On a driverless tow tractor this panel closes the left side between the wheels, with its outer face 478 mm from the centreline. Positions are rearward from the front axle and up from the road. The front and tail panels meet it at −22 and 980 mm. Above, two panels leaning in by 6.5 degrees, which butt at 168 mm, meet it at 448 mm height; the neighbours' lower edges are at 90 mm.

Both wheels go on sideways after the body is fitted: the front tyre is 322 mm in diameter, centred at 0 / 161, the rear 380 mm at 980 / 190 and up to 12 mm higher or lower. The front axle rocks up to 4 degrees each way about a pivot on the centreline, 260 mm up, and its wheels steer, which swings the tyre out through the opening. A 22 mm panel sensor sits at 598 / 287. A 30 × 4 mm bar inside follows the lower edge, with ribs at 222 and 726 mm tied to the frame, against a 300 N kick. Rain and spray reach it; 100 a year.

The bar and ribs behind it take the kick, so the panel can be plain 2 mm DC01 sheet, laser cut and left flat. It is welded to its neighbours and powder coated.

Both ends lie over the wheel openings. That leaves vertical seams of only 93 mm at the front and 50 mm at the rear to weld and grind flush.

The openings are sized to pass the wheels. The front one has a 194 mm radius, centred 22 mm ahead of the axle, and clears the tyre by 11 mm at its closest as the wheel goes on. That holds with the front axle level: with this side rocked fully up, the tyre would overlap the edge by 7 mm, so the axle is levelled before a wheel goes on or comes off. In use the steered tyre keeps about 11 mm from the edge, even at full rock. The rear one has a 208 mm radius: 18 mm of clearance at mid travel and nearly 6 mm with the axle at either end. Both widen toward the lower edge.

Between the wheels the sill is an arc that rises 64 mm over 540 mm. The sensor has a standard 22.3 mm hole.

The model, in CadQuery:

```python
"""Left flank."""

import math
import cadquery as cq

WHEELBASE = 980
FRONT_R = 161
REAR_R = 190
SKIN = 2
SKIN_R = 35
EDGE_BREAK = 0.2  # open edges of what is too large to tumble: brushed by hand before coating, unless the mill cuts them
HALF_WIDTH, HEM_Z, WAIST_Z = 478, 90, 448
DECK_Z = 605
DECK_HALF = 460
FRONT_ARCH_Y, FRONT_ARCH_R, REAR_ARCH_R = -22, 194, 208
SILL_Y, SILL_RISE = (204, 744), 64
SONAR_AT = (598, 287)
PANEL_HOLE = 22.3


def wheel_opening(y, z, r):
    half = [(r + 60, HEM_Z - 45), (r, HEM_Z + 45), (r, z)]
    return (
        cq.Workplane("YZ", origin=(0, y, 0))
        .polyline(half + [(-u, v) for u, v in half[::-1]])
        .close()
        .extrude(HALF_WIDTH + SKIN)
        .union(cq.Workplane("YZ", origin=(0, y, z)).circle(r).extrude(HALF_WIDTH + SKIN))
    )


def hem(skirt):
    """Both edges of a lower panel's hem, wheel arches and windows. Its seams, which all reach the waist, stay square for welding."""
    return skirt.edges().filter(lambda e: e.Length() > 1.5 * SKIN and e.BoundingBox().zmax < WAIST_Z - SKIN_R)


# the top edge stops where the mitre with the shoulder meets the inner side
lean = math.atan2(HALF_WIDTH - DECK_HALF, DECK_Z - WAIST_Z)
top = WAIST_Z - SKIN * math.tan(lean / 2)

sill = (
    cq.Workplane("YZ")
    .moveTo(SILL_Y[0], HEM_Z)
    .threePointArc((sum(SILL_Y) / 2, HEM_Z + SILL_RISE), (SILL_Y[1], HEM_Z))
    .lineTo(SILL_Y[1], 0)
    .lineTo(SILL_Y[0], 0)
    .close()
    .extrude(HALF_WIDTH + SKIN)
)

flank = (
    cq.Workplane("XY")
    .box(SKIN, WHEELBASE - FRONT_ARCH_Y, top - HEM_Z, centered=False)
    .translate((HALF_WIDTH - SKIN, FRONT_ARCH_Y, HEM_Z))
    .cut(wheel_opening(FRONT_ARCH_Y, FRONT_R, FRONT_ARCH_R))
    .cut(wheel_opening(WHEELBASE, REAR_R, REAR_ARCH_R))
    .cut(sill)
)
flank = hem(flank).chamfer(EDGE_BREAK)

sonar = cq.Workplane("YZ").center(*SONAR_AT).circle(PANEL_HOLE / 2).extrude(HALF_WIDTH + SKIN)

result = flank.cut(sonar)
```
